The equipment box of an inspection cart is closed on top by a lid, through which a camera head stands up. The lid comes off for service.

Seen from above, with the box's centre as datum:

- Four ABS walls, 390 mm square outside, carry the lid on their top edges.
- The head's foot is a plate 186 mm square, centred, with 8 mm corner radii. It must lift out through the lid.
- A phone of 74 x 140 mm and 204 g lies beside the head, turned 5 degrees to the box's side.
- A stiffening ring and three locating bars, all ABS, will be bonded underneath.
- A mobile-network router works inside the box.
- Indoor use; 50 a year.

Two neighbours set the opening. The head's foot needs more than 186 mm. The turned phone takes 74 cos 5 + 140 sin 5 = 86 mm, so the border must be at least that wide, and the opening at most 390 - 2 x 86 = 218 mm. I take 198 mm square: 6 mm of room on each side of the foot, and a border of 96 mm.

The outside is 390 mm square, flush with the walls.

The material is 3 mm white ABS sheet. It lets the router's signal through, where metal would shield it, and it bonds to the ring and bars. The bonded ring stiffens the edge of the opening, so the sheet can stay thin. CNC routing with a 3 mm cutter gives the outline and the opening, with 2 mm corners, in one clamping and without a mould. The sheet must not be laser cut: ABS melts at the edges and gives off toxic fumes, hydrogen cyanide among them.

The model, in build123d:

```python
"""Lid."""

from build123d import *

BOX = 390
WALL_T = 3
OPENING = 198
UP = (Align.CENTER, Align.CENTER, Align.MIN)


def block(size, radius, place=(0, 0, 0), mode=Mode.ADD):
    """A block with round upright corners that stands on the place."""
    with BuildSketch(place if isinstance(place, Location) else Pos(place)) as sketch:
        RectangleRounded(size[0], size[1], radius)
    extrude(sketch.sketch, size[2], mode=mode)


with BuildPart() as lid:
    Box(BOX, BOX, WALL_T, align=UP)
    block((OPENING, OPENING, WALL_T), 2, mode=Mode.SUBTRACT)

result = lid.part
```
